Seal the lid of a small electronics box on a crop-spraying drone. Take the centre of the box's opening as datum.

The box's rim is 99 × 65 mm outside, with corners of about 7.5 mm radius, and only 1.7 mm wide. In the middle of each long side a rubber cable grommet about 37 mm long interrupts it and stands up to 0.6 mm proud. The lid's underside is flat. Four feet on the lid meet the box outside the rim, from x = ±51 outward, and hold the lid 1 mm above it. Screws pass through these feet.

There is no pressure, but the box is hosed daily and splashed with sprays that carry oils. The lid comes off for repairs, and the seal must not fall out when it does. One box per aircraft, 5,000 aircraft a year.

The gap is fixed at 1 mm, so the sheet's thickness sets the squeeze. Foam 1.5 mm thick is pressed by a third. It is also soft enough to give way over the proud grommets without lifting the lid.

The ring is 99.4 × 65.4 mm outside and 92 × 58 mm inside, so its band is 3.7 mm wide. That is twice the rim's width, and most of the excess lies inward. Outside, the ring overhangs the rim by only 0.2 mm. Laid 0.5 mm off by hand, it bares 0.3 mm of the rim on one side, but still seals on the other 1.4 mm. The band also bears on the grommets. Outside, it stops at x = ±49.7, clear of the lid's feet, so no foam can get under them and spoil the gap.

Adhesive on one face keeps it on the rim when the lid is off. The ring is one closed piece without joints, cut from sheet on a steel-rule die. The foam must be a closed-cell, oil-resistant grade, or it would soak up spray.

The model, in CadQuery:

```python
"""Payload gasket."""

import cadquery as cq

FOAM_T = 1.5  # gaskets, squeezed by a third
BOX = (100, 66, 50)
BOX_R = 8


def inset(by):
    """The box's plan, drawn in by so much, as a plate of foam."""
    return (
        cq.Workplane("XY")
        .box(BOX[0] - 2 * by, BOX[1] - 2 * by, FOAM_T, centered=(True, True, False))
        .edges("|Z")
        .fillet(BOX_R - by)
    )


result = inset(0.3).cut(inset(4))
```
